- Returns up to 0.8 mWb of flux from a turning brake disc to a fixed iron ring.
- Datum: the disc's flat rear face; distances run backward.
- It is centred on a 40.98 mm collar, 2.5 mm long from the datum. The disc has three M2.5 threads on a 57.5 mm circle, at 0°, 145° and −145°.
- The fixed ring has a 50.6 mm bore from 15.5 to 19.0. The radial gap is to be 0.2 mm.
- A fixed coil former has a 51.2 mm bore from 3.0 to 15.5 and reaches out to 68 mm. Farther out, fixed iron leaves 68.4 mm.
- A fixed nose inside is 36.6 mm across, behind 5.5. A fixed floor lies at 19.0.
- 300 rpm; 40 g; vacuum; −50 to +70 °C.
- Ten a year; axial running clearance 0.5 mm.

The flux has to pass through the coil's bore, so the part is a sleeve with a flange on the disc. It is turned from mild steel S235 and painted, except on the pilot bore, the gap's land and the flange's face toward the disc. These stay bare: a coat of 0.03 mm would take 0.06 mm off the bore, and it would no longer go on the collar. The gap's land and the pilot bore are cut in one chucking, which keeps the 0.2 mm gap even.

A 41 mm bore fits the collar with 0.02 mm play and clears the nose by 2.2 mm. The sleeve is 49.3 mm outside. Its section of π/4 × (49.3² − 41²) = 589 mm² carries 0.8 mWb at 1.4 T.

Only the last 3.5 mm rises to 50.2 mm. This land faces the fixed ring for 3 mm, and ends 0.5 mm before the floor. The bore has a 2 mm chamfer at that end.

The flange is 64.5 mm across and 2.5 mm thick. Its three screws are countersunk from behind, so their heads keep the same 0.5 mm from the coil former.

The model, in CadQuery:

```python
"""Rotor ring. Z = 0 is its rear end, and Z rises toward the disc; the datum, the disc's rear face, is at Z = 18.5."""

from math import cos, radians, sin
import cadquery as cq

EDGE = 0.2
LEAD_IN = 0.3
RUNNING_ROOM = 0.5  # between turning and fixed faces
M2 = 2
M2_5 = 2.5
CLEARANCE = {M2: 2.2, M2_5: 2.7}  # ISO 273, fine
SINK_D = {M2: 4.5, M2_5: 5.6}  # ISO 10642 heads
STATOR_L = 13
CAP_L = 9.5
DRUM_L = 28.5
NECK_L = 6.5
DRUM_AT = STATOR_L + CAP_L + NECK_L
DRUM_FLOOR = 2
RECESS = 3.5
FACE_AT = DRUM_AT + DRUM_L - RECESS
DISC_T = 4
DISC_AT = FACE_AT - DISC_T
DISC_HOLE_ANGLES = (0, 145, -145)
DISC_OUTER_CIRCLE = 57.5
RING_D, RING_LAND_L, RING_MOUTH = 50.2, 3.5, 2  # the plain face of the return gap
RING_BORE, RING_HUB_D, RING_FLANGE_D, RING_FLANGE_T = 41, 49.3, 64.5, 2.5  # the hub, the sleeve between land and flange, carries the whole 0.8 mWb
REAR_POLE_AT = DRUM_AT + DRUM_FLOOR
RING_AT = REAR_POLE_AT + RUNNING_ROOM
RING_L = DISC_AT - RING_AT
ROTOR_RING = [
    (RING_BORE, 0, RING_MOUTH), (RING_D, 0, EDGE), (RING_D, RING_LAND_L), (RING_HUB_D, RING_LAND_L), (RING_HUB_D, RING_L - RING_FLANGE_T),
    (RING_FLANGE_D, RING_L - RING_FLANGE_T, EDGE), (RING_FLANGE_D, RING_L, EDGE), (RING_BORE, RING_L, LEAD_IN),
]


def polar(radius, angle):
    return radius * cos(radians(angle)), radius * sin(radians(angle))


def on_circle(diameter, angles):
    return [polar(diameter / 2, angle) for angle in angles]


RING_SCREW_HOLES = on_circle(DISC_OUTER_CIRCLE, DISC_HOLE_ANGLES)


def half_section(corners):
    """The sketch that a turned piece is revolved from."""
    points = [(d / 2, z) for d, z, *_ in corners]
    section = cq.Sketch().polygon(points + points[:1])
    for d, z, *size in corners:
        if size:
            corner = cq.selectors.NearestToPointSelector((d / 2, z, 0))
            section = section.reset().vertices(corner).chamfer(size[0])
    return section.reset()


flange_rear = cq.Plane(origin=(0, 0, RING_L - RING_FLANGE_T), xDir=(1, 0, 0), normal=(0, 0, -1))

ring = (
    cq.Workplane("XZ")
    .placeSketch(half_section(ROTOR_RING))
    .revolve(360, (0, 0, 0), (0, 1, 0))
    .copyWorkplane(cq.Workplane(flange_rear))
    .pushPoints(RING_SCREW_HOLES)
    .cskHole(CLEARANCE[M2_5], SINK_D[M2_5], 90)
)

result = ring
```
